80,000 of these a year guide half-inch tape, 12.65 mm wide, past the head of a tape drive, four to a drive, at up to 6 m/s and 1 N. Each turns on two flanged ball bearings, 7 mm outside and 3 mm wide with a flange of 8.1 x 0.8 mm, whose outer faces lie 8.8 mm above and below the tape's middle; the tape may wander no more than 0.2 mm up and down, must not ride on a film of air, and the next guide's axis stands 19.5 mm away.

Low inertia and a true running surface decide this piece. It is turned from aluminium 6061-T6.

The tread is 12 mm in diameter, which leaves about 2.5 mm of wall over the bearings; at 6 m/s it turns at 9,550 rev/min. One straight bore of 7.02 mm takes both bearings and can be cut in the same chucking as the tread, so the two run concentric. The bearings' flanges rest on the end faces, 16 mm apart, so these faces set the roller's height.

The flanges stand 12.8 mm apart at the tread and leave the tape 0.15 mm. They rise 1.5 mm and flare outward by 0.6 mm each, so a tape edge that arrives high or low slides down on to the tread. At 15 mm over the flanges, neighbouring rollers stay 4.5 mm apart.

Seven grooves, 0.5 mm wide and 0.2 mm deep, let the trapped air escape.

The model, in FreeCAD:

```python
"""Roller. Its flanges flare, to lead the tape on to the tread."""

import FreeCAD as App
import Part
from FreeCAD import Vector

ROLLER_D, ROLLER_LONG, ROLLER_GAP, ROLLER_RIM, ROLLER_FLARE = 12, 16, 12.8, 1.5, 0.6
ROLLER_BORE = 7.02

GROOVES = [1.5 * k for k in range(-3, 4)]

r, gap, end = ROLLER_D / 2, ROLLER_GAP / 2, ROLLER_LONG / 2
half = [(r, gap), (r + ROLLER_RIM, gap + ROLLER_FLARE), (r + ROLLER_RIM, end), (ROLLER_BORE / 2, end)]

grooves = []
for z in GROOVES:
    base = Vector(0, 0, z - 0.25)
    grooves.append(Part.makeCylinder(r + 1, 0.5, base).cut(Part.makeCylinder(r - 0.2, 0.5, base)))

outline = half + [(u, -z) for u, z in half[::-1]]
profile = Part.makePolygon([Vector(u, 0, z) for u, z in outline + outline[:1]])

result = Part.Face(profile).revolve(Vector(0, 0, 0), Vector(0, 0, 1), 360).cut(grooves)
Part.show(result)
```
